A servo's case has two seams to be kept tight against rain and spray, and each takes one ring, so 60,000 a year are needed. From the centre of the case, the ring lies in a rebate whose outer wall is 39.4 × 19.2 mm with 1.1 mm corners; when the screws are tight, the flat faces above and below it are 0.7 mm apart. Screw channels of 1.15 mm radius at (±17.8, ±7.7) open beside the rebate, and the ring must not spread into them. At the upper seam, the holes for two 1.6 mm screws also open in the face above the ring, with 1.1 mm radius at (3.9, ±7.9); they lead to the dry inside. So does a hollow for a gear, of 8.83 mm radius about (10.3, 0), which cuts into the same face at the lead end. At the lower seam, the middle case has a notch 5.8 mm wide at the lead end, +x. A silicone grommet fills it and forms the ring's wall and upper face there. The grommet is 2.3 mm high when free, and it and the ring share a height of 2.7 mm.

Between the rebate's wall and the nearest screw channel there is only 0.75 mm, and that sets the section. I make the ring 0.6 mm wide and 0.9 high. Closed to 0.7 mm it is squeezed by 22%. Its section of 0.49 mm² then spreads to about 0.7 mm wide and stays 0.05 mm off the channels.

The holes of the two 1.6 mm screws come nearer, to 0.6 mm from the wall, so the squeezed ring hangs 0.1 mm over their edges. The gear's hollow comes to 0.57 mm at the middle of the lead end, and there the ring hangs 0.13 mm over. It still has at least 0.57 mm of face to bear on and stays 0.2 mm off the screws, so I accept that. Under the grommet, ring and grommet are 3.2 mm high together and close to 2.7 mm. That is a squeeze of about 16% on average, the least anywhere on the ring.

A round cord bent into the rebate would wander at the corners. This ring is moulded in silicone to the rebate's own outline, with 1.1 mm corners, so it lies against the wall by itself while the case is being closed. That matters with a ring this thin.

The edges are rounded to 0.25 mm, which leaves a flat 0.1 mm wide on each sealing face to start the contact. The mould parts at half height, so any flash is on the sides and not on the faces that seal.

The model, in CadQuery:

```python
"""Seam ring. A gasket with the outline of the rebate, so that it lies against the rim by itself; z = 0 is its middle"""

import cadquery as cq

LENGTH = 40.2
WIDTH = 20
RIM = 0.4
REBATE_R = 1.1
REBATE_L, REBATE_W = LENGTH - 2 * RIM, WIDTH - 2 * RIM
GASKET_W, GASKET_H, GASKET_EDGE_R = 0.6, 0.9, 0.25  # squeezed 22%, it spreads to 0.7 and stays off the screw channels

opening = (
    cq.Workplane("XY")
    .box(REBATE_L - 2 * GASKET_W, REBATE_W - 2 * GASKET_W, GASKET_H)
    .edges("|Z")
    .fillet(REBATE_R - GASKET_W)
)
gasket = (
    cq.Workplane("XY")
    .box(REBATE_L, REBATE_W, GASKET_H)
    .edges("|Z")
    .fillet(REBATE_R)
    .cut(opening)
    .faces("|Z")
    .edges()
    .fillet(GASKET_EDGE_R)
)

result = gasket
```
